- Lets the moving ends of a scissor lift's arms travel along slots, on a crawler that works in sewage.
- Pins: ground steel, 7.94 or 8.0 across.
- Slots: 10.3 high in 4.76 stainless plate at the bottom, 10.1 high in a stainless guide at the top.
- Between each arm and its slotted part is a gap of 3.5, which something has to keep open.
- Up to 390 N across the pin, if the boom is driven against the pipe's crown. Speed about 8 mm/s, a few strokes per survey.
- No grease can be relied on.
- 240 a year; one part for all four places.

Steel on steel would gall here without grease, so a plastic sleeve goes between pin and slot. Acetal slides dry on stainless, takes up little water and turns cleanly from rod; 240 a year don't call for a mould.

The pins and the tighter slot leave little choice: bore 8.1, outside 9.95, and a wall of just over 0.9. The sleeve is 4.76 long, the thickness of the slotted plate. At 390 N the pressure on the pin is 390 / (8 × 4.76) = 10 MPa, which acetal bears at this slow speed. The slot is harder on it, since there a round sleeve meets a flat edge. Acetal yields at about 65 MPa, so 390 N presses a flat on the sleeve, 390 / (65 × 4.76) = 1.3 wide. That takes only 0.04 off the round: the slider gets a little looser in its slot, but still runs.

A flange, 16 across and 3.3 thick, fills the gap beside the arm with 0.2 of play. It keeps arm and slotted part from rubbing, and it is wider than either slot, so the slider can't slip through. Small chamfers at bore and rim ease it on.

The model, in build123d:

```python
"""Slider."""

from build123d import *

PLATE = 4.76
PIN_D = 8
ARM_GAP = 3.5
END_PLAY = 0.2  # of the flange, between arm and slotted part
FLANGE_T = ARM_GAP - END_PLAY
SLOT_W = 10.1


def outline(points, plane=Plane.XY):
    with BuildSketch(plane) as sketch:
        Polygon(*points, align=None)
    face = sketch.sketch.face()
    return face if face.normal_at().dot(plane.z_dir) > 0 else -face


def turned(*corners):
    """Half section through (diameter, z) corners; a third number chamfers that corner."""
    points = []
    for k, (d, z, *size) in enumerate(corners):
        here = Vector(d / 2, z)
        beside = [Vector(c[0] / 2, c[1]) for c in (corners[k - 1], corners[(k + 1) % len(corners)])]
        points += [here + (other - here).normalized() * size[0] for other in beside] if size else [here]
    return outline([(p.X, p.Y) for p in points], Plane.XZ)


def flanged(bore, outside, length, flange):
    return turned((bore, -FLANGE_T, 0.3), (flange, -FLANGE_T, 0.3), (flange, 0), (outside, 0), (outside, length, 0.3), (bore, length, 0.2))


with BuildPart() as slider:
    revolve(flanged(PIN_D + 0.1, SLOT_W - 0.15, PLATE, 16), Axis.Z)

result = slider.part
```
